I need a small coupling piece between the motor that nods a robot's head and the slip clutch that protects it. The motor has a 6 mm shaft with a flat 0.5 mm deep. Measured from the gearbox face, the shaft is 14 mm long and its flat starts at 3 mm; a boss around it stands 0.8 mm high.

The clutch is a corrugated spring ring, 12 mm inside and 10 mm long, which grips this piece and slips against a 13.5 mm bore around it at 2.5 N m. Nothing may stand out under the ring. The piece must be fixed to the shaft before the ring goes on, and must not come loose in years of nodding, because the joint is closed afterwards. 1,000 a year.

The neighbours give the envelope: a sleeve 12 mm outside, 10 mm long, with a 6 mm bore. What remains is how it holds on to the shaft in a 3 mm wall.

Two M3 set screws, 3 mm long, press on the flat. They end 0.5 mm below the surface, so the spring ring slides over them and then keeps them in. It can't keep them tight, as 0.5 mm is a whole turn of their thread, so they are bought with a locking patch. They sit at 3.2 and 6.8 mm along the hub. With the hub 1.5 mm off the gearbox, clear of its boss, the first screw's axis is 4.7 mm from the gearbox face. Above its point the screw widens to 3 mm, and there it clears the step at the start of the flat by 0.2 mm. At 2.8 mm along the hub it would overlap the step by 0.2 mm, and could catch on it before it presses on the flat. The holes lie evenly about the middle, so the hub can go on either way round, and 0.6 mm of steel is left between their threads.

I turn it from 303 stainless steel, ream the bore and tap the holes in a jig. Steel threads matter here, as each screw has only 2.5 mm of engagement.

The screws are the weak point. At 2.5 N m each resists 1.25 N m with the edge of its 2 mm wide point, which means over 1 kN. The fit on the shaft helps, but repeated slipping has to be tested.

The part in FreeCAD (millimetres):

```python
"""Nod hub. Its two set screws lie under the tolerance ring, which keeps them in. z = 0 is the end toward the gearbox, 1.5 from its face."""

import FreeCAD as App
import Part
from FreeCAD import Vector

NOD_HUB = (6, 12, 10)
NOD_SET = (3.2, 6.8)  # the first screw clears the step at the start of the shaft's flat by 0.2

hub = Part.makeCylinder(NOD_HUB[1] / 2, NOD_HUB[2])
hub = hub.makeChamfer(0.3, [e for e in hub.Edges if isinstance(e.Curve, Part.Circle)])
hub = hub.cut(Part.makeCylinder(NOD_HUB[0] / 2, NOD_HUB[2]))
for z in NOD_SET:
    hub = hub.cut(Part.makeCylinder(1.5, NOD_HUB[1], Vector(0, 0, z), Vector(0, 1, 0)))

result = hub
Part.show(result)
```
